The front corner of a wafer-processing cabinet's welded frame needs an upright that joins the rails, holds the end panel and houses a stop button. Measured in mm from the cabinet's outer corner at the floor (depth back from the front, length along it), front rails meet it at length 110, depth 20 to 80, heights 60–160, 940–1040 and 1850–1910, and end rails at depth 90, length 10 to 70, heights 60–160 and 1850–1910; the 10 thick end panel brings seven M5 x 20 screws at depth 20, heights 110, 495, 882, 904, 1220, 1537 and 1861, and a 10 thick cover lies in front. A 20 mm button body enters at length 60, height 1486, and reaches depth 45; a 5 mm lamp lead enters at length 80, height 1885; both leads leave rearward through M12 glands. It bears about 1 kN in a room with acid about, and 12 are needed a year.

The rails fix two faces, and the button needs a hollow behind the third. A box section 80 deep and 100 long does both: the button sits in the middle of the 100 side and leaves 40 mm behind it for its lead.

The post is S235 tube, sawn to 1,850, which welds straight to the rails and is painted with them against the acid air. Load doesn't set the wall: 1 kN on the 1,450 mm² left beside the button's holes is 0.7 MPa. The threads do. At 5 mm an M5 screw gets six turns, so the panel needs no nuts inside a closed tube; 3 mm would leave fewer than four.

The front face has a 25 hole for the button's body and a 16 hole for the lamp's lead. For each, the rear face has a 12 hole for its gland. The button's is straight behind it, so its lead crosses the tube without a bend. The lamp's gland couldn't be screwed home there: at length 80 its centre would be 10 mm from the side of the top end rail, and its hexagon, 15 across flats, sweeps 8.7 of that, which leaves 1.3 mm for a weld bead of 3 or more. So this rear hole is at length 90; the gland clears the rail by 11 mm and still seats on the flat of the tube, and the lead crosses at a slight slant.

CAD program (build123d, mm):

```python
"""Loader corner post."""

import math
from build123d import *

PX = (1, 0, 0)
NX = (-1, 0, 0)
PY = (0, 1, 0)
NY = (0, -1, 0)
UP = (0, 0, 1)
CUT = Mode.SUBTRACT
STANDING = (Align.CENTER, Align.CENTER, Align.MIN)
THREAD_PITCH = {3: 0.5, 4: 0.7, 5: 0.8, 6: 1, 8: 1.25, 10: 1.5, 12: 1.75, 16: 2}


class Bolts:
    """A set of like screws: the way their heads face, and the points under their heads."""
    def __init__(self, kind, d, length, out, seats):
        self.kind, self.d, self.length, self.out, self.seats = kind, d, length, out, seats


def mid(ends):
    return (ends[0] + ends[1]) / 2


HEIGHT = 1920
SKIRT = 60
SHEET = 10
POST = 60
BEAM = 100
BOX_WALL = 3
TAPPED_WALL = 5
CORNER_X = (-90, -SHEET)
CORNER_Y = (SHEET, SHEET + BEAM)
TOP_Z = (HEIGHT - SHEET - POST, HEIGHT - SHEET)


def end_screws(*places):
    return Bolts("Button", 5, 20, NY, [(x, 0, z) for x, z in places])


CORNER_SCREWS = end_screws(*[(-20, z) for z in (110, 495, 882, 904, 1220, 1537, 1861)])
FRONT_STOP_AT = (60, 1486)
LEAD_HOLE = 16
STOP_HOLE = 25
GLAND_THREAD = (12, 1.5)
LAMP_LEAD_AT = (80, 1885)
LAMP_GLAND_AT = (90, 1885)  # further along than the lead's entry, so that the gland clears the weld of the top end rail


def facing(origin, way, across=None):
    """A place whose z points along way, and whose x points along across."""
    return Location(Plane(origin=origin, x_dir=across, z_dir=way))


def back(way):
    return tuple(-v for v in way)


def section_plane(x, y, z, axis):
    """The plane across a box's axis at its low end, with the box's sizes in that plane and along the axis."""
    along, u, v = {"X": (x, y, z), "Y": (y, z, x), "Z": (z, x, y)}[axis]
    origin = [min(ends) if name == axis else mid(ends) for name, ends in zip("XYZ", (x, y, z))]
    way, across = {"X": (PX, PY), "Y": (PY, UP), "Z": (UP, PX)}[axis]
    return Plane(origin, across, way), abs(u[1] - u[0]), abs(v[1] - v[0]), abs(along[1] - along[0])


def box_section(x, y, z, axis, wall=BOX_WALL):
    plane, u, v, length = section_plane(x, y, z, axis)
    with BuildSketch(plane) as outline:
        RectangleRounded(u, v, 2 * wall)
        RectangleRounded(u - 2 * wall, v - 2 * wall, wall, mode=CUT)
    extrude(outline.sketch, amount=length)


def rod(d, length, way=UP, *starts, mode=Mode.ADD):
    with Locations(*[facing(start, way) for start in starts or [(0, 0, 0)]]):
        Cylinder(d / 2, length, align=STANDING, mode=mode)


def bore(d, length, way=UP, *starts):
    rod(d, length, way, *starts, mode=CUT)


def tapped(*sets):
    """Threads at the major diameter, or pilot holes for tapping screws."""
    for bolts in sets:
        bore(2.3 if bolts.kind == "Tapping" else bolts.d, bolts.length + math.ceil(3.5 * THREAD_PITCH.get(bolts.d, 0.5)), back(bolts.out), *bolts.seats)


with BuildPart() as post:
    box_section(CORNER_X, CORNER_Y, (SKIRT, TOP_Z[1]), "Z", TAPPED_WALL)
    tapped(CORNER_SCREWS)
    for d, at, gland_at in ((LEAD_HOLE, LAMP_LEAD_AT, LAMP_GLAND_AT), (STOP_HOLE, FRONT_STOP_AT, FRONT_STOP_AT)):  # the lamp's lead and the stop button go in at the front; their leads leave by glands
        bore(d, TAPPED_WALL, NX, (CORNER_X[1], *at))
        bore(GLAND_THREAD[0], TAPPED_WALL, PX, (CORNER_X[0], *gland_at))

result = post.part
```
